We need a pin that carries the rubber-like buffer ring of a robot joint's hard stop. The ring is 22 mm across and 10 mm high, with a 9.6 mm bore that has to be stretched on to stay put. The pin stands in a cast aluminium housing, in a reamed hole of 13.97 mm that is 36 mm deep. The casting yields at about 200 MPa.

If the arm runs away at full speed and load, the ring gives 3 mm and the pin sees about 19 kN sideways, 6 mm above the housing's face. That may happen once or twice in the robot's life. Afterwards a dealer must be able to draw the pin out and fit a new one without scrapping the housing, so the pin should suffer first. Indoor use. Quantity: 9,000 a year.

The pin has to be the weak link, yet spread 19 kN into soft aluminium. I turn it from 42CrMo4 in two steps. The shank is 14 mm, ground for a 0.03 mm press fit, and fills the whole 36 mm hole. After the end chamfers it bears on 33 mm, which gives about 215 MPa at the mouth, roughly the casting's yield. Half the depth would bring about 600 MPa.

The neck is 10 mm, which stretches the ring's bore by 0.4 mm. With 98 mm³ of section modulus and a yield near 900 MPa it starts to bend at 900 × 98 / 6 = 15 kN, before the seat yields. A full crash may still mark the seat's mouth, so it is gauged when the pin is changed.

An M6 thread, 6 mm deep in the top, takes a puller screw of class 12.9. The press fit grips with some 60 to 75 MPa, depending on the metal round the hole; over 33 mm, at a friction of 0.15, the pin takes about 13 to 16 kN to draw. An M4 screw of that class would yield at about 9.5 kN; the M6 yields at about 22 kN. The thread's 5 mm drilled hole, 9 mm deep with its tip, still ends 1 mm above the neck's root, where the bending is greatest. A 1 mm chamfer leads the ring on, and zinc keeps rust away.

The part in CadQuery (millimetres):

```python
"""Stop pin. z = 0 is the mouth of its seat. The neck bends before the casting gives; a puller screws into its end."""

import math
import cadquery as cq

LEAD_IN = 0.5
DRILL_POINT = 140
PITCH = {3: 0.5, 4: 0.7, 5: 0.8, 6: 1, 8: 1.25}

DAMPER_HEIGHT = 10
STOP_PIN = 10
STOP_SHANK = 14
STOP_SEAT = 36


def turned(points):
    """A profile (radius, height) revolved about the plane's normal."""
    return cq.Workplane("XZ").polyline(points).close().revolve(360, (0, 0, 0), (0, 1, 0))


def pilot(d, depth):
    """Diameter and depth of the drill that goes before a tap."""
    return round(d - PITCH[d], 1), depth + 2 * PITCH[d]


def tapped(d, depth):
    """The metal that a tapped hole takes away."""
    drill, drill_depth = pilot(d, depth)
    tip = drill_depth + drill / 2 / math.tan(math.radians(DRILL_POINT / 2))
    return turned([(0, -tip), (drill / 2, -drill_depth), (drill / 2, -depth), (d / 2, -depth), (d / 2, 0), (0, 0)])


PULLER_THREAD = (6, 6)  # for a class 12.9 screw, as the press fit holds with up to 16 kN


def stop_pin_profile(seat):
    """From the neck, which carries the damper, to the lead-in of the shank."""
    neck, shank, top = STOP_PIN / 2, STOP_SHANK / 2, DAMPER_HEIGHT
    return [(neck - 1, top), (neck, top - 1), (neck, 0), (neck + 0.5, -0.8), (shank, -1.2), (shank, 1.5 - seat), (shank - LEAD_IN, -seat)]


seat = STOP_SEAT

pin = turned([(0, DAMPER_HEIGHT), *stop_pin_profile(seat), (0, -seat)])
pin = pin.cut(tapped(*PULLER_THREAD).translate((0, 0, DAMPER_HEIGHT)))

result = pin
```
